Two lengthwise members carry the deck of a patient trolley, and this is one of them; the year's need is 400. Positions are from the deck's middle. Five crossbeams, 435 mm apart and centred, are welded to its top. Plates on its inner flank hang it on the lift's pivots, 519 mm toward the head and 731 mm toward the foot. At each end an 8 mm plate, with its outer face at 915 mm, closes its upper half and takes an end housing. A rail bracket 230 mm long is welded to its outer flank, 120 mm toward the head. At the lowest deck height, fixed bolts stand 74 mm below the crossbeams. Deck and patient put 1.8 kN on each member.

Between the pivots the member spans 1,250 mm. If all 1.8 kN stood in the middle, it would see 1.8 × 1,250 / 4 = 563 N·m. A box tube 70 mm high uses nearly all of the 74 mm under the crossbeams, and its flat flanks suit the plates welded to them. At 25 mm wide with a 2 mm wall, it has a section modulus of about 6,000 mm³. That gives some 94 MPa and a sag of 1.7 mm, which leaves S355 a wide margin for the welds and for a patient sitting beyond a pivot.

The tube is sawn square to 1,814 mm, so that the 8 mm end plates finish at 915 mm from the middle.

Those plates leave the lower half of each end open, which lets hot air out during welding. A 5 mm hole through both flanks near each end, 830 mm from the middle, is a further vent. The sill is painted together with the frame.

The model, in build123d:

```python
"""Sill. Its origin is the tube's middle; Z runs along it toward the head, and Y is up."""

import math
from build123d import *

X = Vector(1, 0, 0)
Z = Vector(0, 0, 1)
BOTH = (-1, 1)
PITCH = {3: 0.5, 4: 0.7, 5: 0.8, 6: 1, 8: 1.25, 10: 1.5, 12: 1.75}  # ISO metric coarse
THICK_PLATE = 8
BEAM_H = 70
SILL_W = 25
SILL_WALL = 2
TAB_SHIM = 1
SILL_VENT = Vector(830, -14)
HOUSING_IN = 916
DRILLED = []


def outline(*corners):
    """A face in XY through corners (x, y) or (x, y, radius)."""
    points = [Vector(*tuple(c)[:2]) for c in corners]
    edges, ends = [], []
    for k, (corner, p) in enumerate(zip(corners, points)):
        radius = corner[2] if isinstance(corner, tuple) and len(corner) > 2 else 0
        a, b = (points[k - 1] - p).normalized(), (points[(k + 1) % len(points)] - p).normalized()
        half = math.acos(max(-1, min(1, a.dot(b)))) / 2
        ends.append((p + a * radius / math.tan(half), p + b * radius / math.tan(half)))
        if radius:
            edges.append(Edge.make_three_point_arc(ends[-1][0], p + (a + b).normalized() * (radius / math.sin(half) - radius), ends[-1][1]))
    edges += [Edge.make_line(a[1], b[0]) for a, b in zip(ends, ends[1:] + ends[:1]) if (a[1] - b[0]).length > 1e-6]
    face = Face(Wire(edges))
    return face if face.normal_at().Z > 0 else -face


def block(x, y, z, radius=0, mode=Mode.ADD):
    """A block between the limits x, y and z, with its upright edges rounded."""
    plan = outline(*((x[i], y[j], radius) for i, j in ((0, 0), (1, 0), (1, 1), (0, 1))))
    extrude(Pos(0, 0, z[0]) * plan, z[1] - z[0], dir=Z, mode=mode)


def hole(d, depth, spots, into=Z, tap=False, blind=False, ream=False, sink=0, fine=0):
    """Machined holes. A blind thread is drilled two pitches deeper; sink is a 90 degree countersink's diameter, fine a fine thread's pitch."""
    for spot in spots:
        start = Plane(origin=Vector(*spot), z_dir=into)
        tools = [Solid.make_cylinder(d / 2, depth, start)]
        if tap and blind:
            tools.append(Solid.make_cylinder((d - PITCH[d]) / 2, depth + 2 * PITCH[d], start))
        if sink:
            tools.append(Solid.make_cone(sink / 2, 0, sink / 2, start))
        add(tools[0].fuse(*tools[1:]) if tools[1:] else tools[0], mode=Mode.SUBTRACT)
        DRILLED.append(dict(at=start.origin, into=Vector(into), d=d, depth=depth, tap=tap, blind=blind, ream=ream, sink=sink, fine=fine))


def box_tube(w, h, wall, length):
    """Welded box section along Z, about the origin."""
    block((-w / 2, w / 2), (-h / 2, h / 2), (-length / 2, length / 2), 1.5 * wall)
    block((wall - w / 2, w / 2 - wall), (wall - h / 2, h / 2 - wall), (-length / 2, length / 2), 0.5 * wall, Mode.SUBTRACT)


with BuildPart() as p:
    box_tube(SILL_W, BEAM_H, SILL_WALL, 2 * (HOUSING_IN - TAB_SHIM - THICK_PLATE))
    hole(5, SILL_W, [(SILL_W / 2, SILL_VENT.Y, s * SILL_VENT.X) for s in BOTH], -X)  # vents for welding

result = p.part
```
